- Strut between the backrest of a child's rocker and a prop bar below it; one on each side of the chair, 60,000 a year.
- It turns on two 20 mm journals, 137.5 mm apart, that enter from the inner face.
- On each journal's end sits a round nut, 25 mm in diameter and 18.5 mm long, which bears 5 mm from the inner face. One nut is held 1 mm off that seat. Both are within a child's reach and may stand out by 1 mm at most.
- A side frame passes 2 mm inside the inner face, so nothing may project that way.
- Load along the strut: 141 N of thrust when someone leans back, up to 214 N of pull when a child strains at the harness.
- Dry, indoor use.

With only 214 N to carry, the nuts set the size, not the strength. A 5 mm seat under each nut plus a 19 mm counterbore makes the link 24 mm thick and brings the nuts within 0.5 mm of flush. The ends are rounded at 18 and 21 mm radius, which leaves about 5 mm of material round the floor of the smaller end's counterbore.

Both bores are 20.8 mm, for 0.8 mm of play. A lead-in takes 2 mm of each bore's 5 mm, so the journal bears on the other 3: 214 N / (20 x 3 mm²) = 3.6 MPa, low for HDPE.

The link is hollow, blow-moulded flat and parted at mid-thickness, with draft both ways. The inner face is flat, to pass the side frame. A recess 80 x 18 mm and 7 mm deep lies in the outer face. The mould forms the bores and counterbores, so nothing is machined.

CAD program (CadQuery, mm):

```python
"""Link. The origin is at mid-thickness on the axis of the smaller end; the outer face is up, and the inner face is at z = -12."""

import math
import cadquery as cq

WALL = 2.5
DRAFT, EDGE_R, MOUTH_R, ROOT_R = 1.5, 4, 3, 0.3
NECK_D = 8  # outside of the blow neck; the hole at its tip is 3 mm
JOURNAL_D = 20
PLAY = 0.8
LEAD_IN = 2
NUT_D, COUNTERBORE, NUT_PLAY = 25, 19, 1.2
NOTCHES = [(-212, 214), (-264, 206), (-278, 153)]
BACK_PIVOT = (-58, 194)
BACK_BOW = 11
BACK_ANGLE = 49
BOSS_X = 160
LINK_T = 24
LINK_FOOT_R = 18
LINK_HEAD_R = 21
RECESS_L, RECESS_W, RECESS_DEPTH = 80, 18, 7


def toward(point, length, angle):
    return point[0] + length * math.cos(math.radians(angle)), point[1] + length * math.sin(math.radians(angle))


BOSS = toward(toward(BACK_PIVOT, BOSS_X, 180 - BACK_ANGLE), BACK_BOW, 270 - BACK_ANGLE)
PROP = NOTCHES[1]
LINK_L = math.dist(PROP, BOSS)


def slab(outline, thickness, t):
    """An outline drafted both ways from the parting plane, with round edges."""
    half = outline.extrude(thickness / 2 - t, taper=DRAFT)
    return half.mirror("XY", union=True).faces("|Z").edges().fillet(EDGE_R - t)


def recess(length, width, depth, t, taper=10, floor_r=2.5):
    """The steel that forms a recess below z = 0; it stands 5 proud."""
    grow = (5 * math.sin(math.radians(taper)) + t) / math.cos(math.radians(taper))
    return (
        cq.Workplane("XY", origin=(0, 0, 5))
        .slot2D(length + 2 * grow, width + 2 * grow)
        .extrude(-(5 + depth + t), taper=taper)
        .faces("<Z")
        .edges()
        .fillet(floor_r + t)
    )


def nut_seat(thickness, t):
    """The steel for a nut's counterbore in the upper face of a slab, and for the journal's bore through it."""
    slope, top, floor = math.tan(math.radians(1)), thickness / 2 + 5, thickness / 2 - COUNTERBORE - t
    wide, narrow, mouth = (NUT_D + NUT_PLAY) / 2 + t, (JOURNAL_D + PLAY) / 2 + t, t - thickness / 2
    corner = [(wide, floor)]
    if t:
        bevel = (thickness - COUNTERBORE) / 4
        corner = [(wide + bevel * slope, floor + bevel), (wide - bevel, floor)]
    lead_in, foot = LEAD_IN / 2 * (t == 0), narrow + (floor - mouth) * slope
    return (
        cq.Workplane("XZ")
        .polyline(
            [(0, top), (wide + (top - floor) * slope, top)]
            + corner
            + [
                (narrow, floor),
                (foot, mouth + 2 * lead_in - t),
                (foot + lead_in + 0.2, mouth - t - 0.4),
                (0, mouth - t - 0.4),
            ]
        )
        .close()
        .revolve(360, (0, 0, 0), (0, 1, 0))
    )


def blow_neck(tip, t, length=8):
    """The stub of the blow neck, which ends at tip and points to -x."""
    r, edge = ROOT_R + t, NECK_D / 2 + ROOT_R
    return (
        cq.Workplane("XY", origin=tip)
        .lineTo(length, 0)
        .lineTo(length, edge)
        .lineTo(r, edge)
        .threePointArc((r * math.sqrt(0.5), edge - r * math.sqrt(0.5)), (0, edge - r))
        .close()
        .revolve(360, (0, 0, 0), (1, 0, 0))
    )


def link_body(t):
    lean = math.degrees(math.asin((LINK_HEAD_R - LINK_FOOT_R) / LINK_L))
    foot, head = [
        [toward(centre, r - t, way * (90 + lean)) for way in (1, -1)]
        for centre, r in (((0, 0), LINK_FOOT_R), ((LINK_L, 0), LINK_HEAD_R))
    ]
    outline = (
        cq.Workplane("XY")
        .moveTo(*foot[0])
        .threePointArc((t - LINK_FOOT_R, 0), foot[1])
        .lineTo(*head[1])
        .threePointArc((LINK_L + LINK_HEAD_R - t, 0), head[0])
        .close()
    )
    top = LINK_T / 2 - t
    mouth = cq.selectors.BoxSelector(
        (LINK_L / 2 - RECESS_L / 2 - 5, -RECESS_W / 2 - 4, top - 0.5),
        (LINK_L / 2 + RECESS_L / 2 + 5, RECESS_W / 2 + 4, top + 0.5),
        boundingbox=True,
    )
    seat = nut_seat(LINK_T, t)
    neck = blow_neck((-LINK_HEAD_R, 0, 0), t, 4).rotate((0, 0, 0), (0, 0, 1), 180)
    return (
        slab(outline, LINK_T, t)
        .cut(recess(RECESS_L, RECESS_W, RECESS_DEPTH, t, floor_r=4).translate((LINK_L / 2, 0, LINK_T / 2)))
        .edges(mouth)
        .fillet(MOUTH_R - t)
        .cut(seat)
        .cut(seat.translate((LINK_L, 0, 0)))
        .union(neck.translate((LINK_L, 0, 0)))
    )


result = link_body(0).cut(link_body(WALL))
```
